A table-top display robot carries its hollow head on this one part, and people pick the robot up by that head, so it must bear 16 N upward. Below it is a 1 mm aluminium shelf with two 2.3 mm holes, 8 mm apart and 15 mm ahead of the head's vertical seam, reached from underneath. Above, the two halves of the head clamp the part just behind the seam, on two 3.9 mm spigots that stand 13 mm apart and 14.5 mm over the shelf; the head clears the shelf by 3 mm, and its floor will be cut to let the part in. We need 3,000 a year, for dry rooms.

The part joins a level shelf to an upright seam, so it is an L: a foot that runs 19 mm forward under the head, and an upright between the halves. At 3,000 a year it is laser-cut from 5052 aluminium and bent on the brake.

The foot has two tapped M2 holes, because screws can come only from below. Lifting puts 16 N about 15.8 mm behind those screws, or 252 N mm. Across the holes 10 mm of width is left, so 1.5 mm sheet bears 252 / (10 × 1.5² / 6) = 67 MPa of about 190. In 1 mm sheet it would be 151, too near for a jerk.

The foot and neck are 14 mm wide. Holes of 4.1 mm set 13 mm apart would break out of that edge, so the upright widens to 21 mm there and keeps about 2 mm beside each. The bend's outer radius is 3 mm, which fits under the head.

CAD program (CadQuery, mm):

```python
"""Neck bracket."""

import math
import cadquery as cq

TAP = 2
FRAME_TOP = 75
HEAD_Z = 94.5
HEAD_SCREWS = [(-6.5, -5), (6.5, -5)]
HEAD_PILOT = 4
NECK_W, NECK_T, NECK_SCREWS = 14, 1.5, [(-4, -15), (4, -15)]


def make_neck_bracket():
    """A foot on the shelf, and an upright between the halves of the head. The origin lies on the head's seam, 19.5 mm over the shelf; y points back and z up."""
    foot, half, t = FRAME_TOP - HEAD_Z, NECK_W / 2, NECK_T

    side = [(half, foot + 2 * t), (half, -11), (10.5, -8), (10.5, -1)]
    upright = (
        cq.Workplane("XZ")
        .polyline(side + [(-x, z) for x, z in reversed(side)])
        .close()
        .extrude(-t)
        .edges("|Y and (not <Z)")
        .fillet(2)
        .faces("<Y")
        .workplane(origin=(0, 0, 0))
        .pushPoints(HEAD_SCREWS)
        .hole(HEAD_PILOT + 0.1)
    )

    s = math.sqrt(0.5)
    bend = (
        cq.Workplane("YZ")
        .moveTo(-t, foot)
        .threePointArc((-t + 2 * t * s, foot + 2 * t - 2 * t * s), (t, foot + 2 * t))
        .lineTo(0, foot + 2 * t)
        .threePointArc((-t + t * s, foot + 2 * t - t * s), (-t, foot + t))
        .close()
        .extrude(half, both=True)
    )

    plate = (
        cq.Workplane("XY", origin=(0, -19, foot))
        .box(NECK_W, 19 - t, t, centered=(True, False, False))
        .edges("|Z and <Y")
        .fillet(3)
        .faces(">Z")
        .workplane(origin=(0, 0, 0))
        .pushPoints(NECK_SCREWS)
        .hole(TAP)
    )

    return upright.union(bend).union(plate)


result = make_neck_bracket()
```
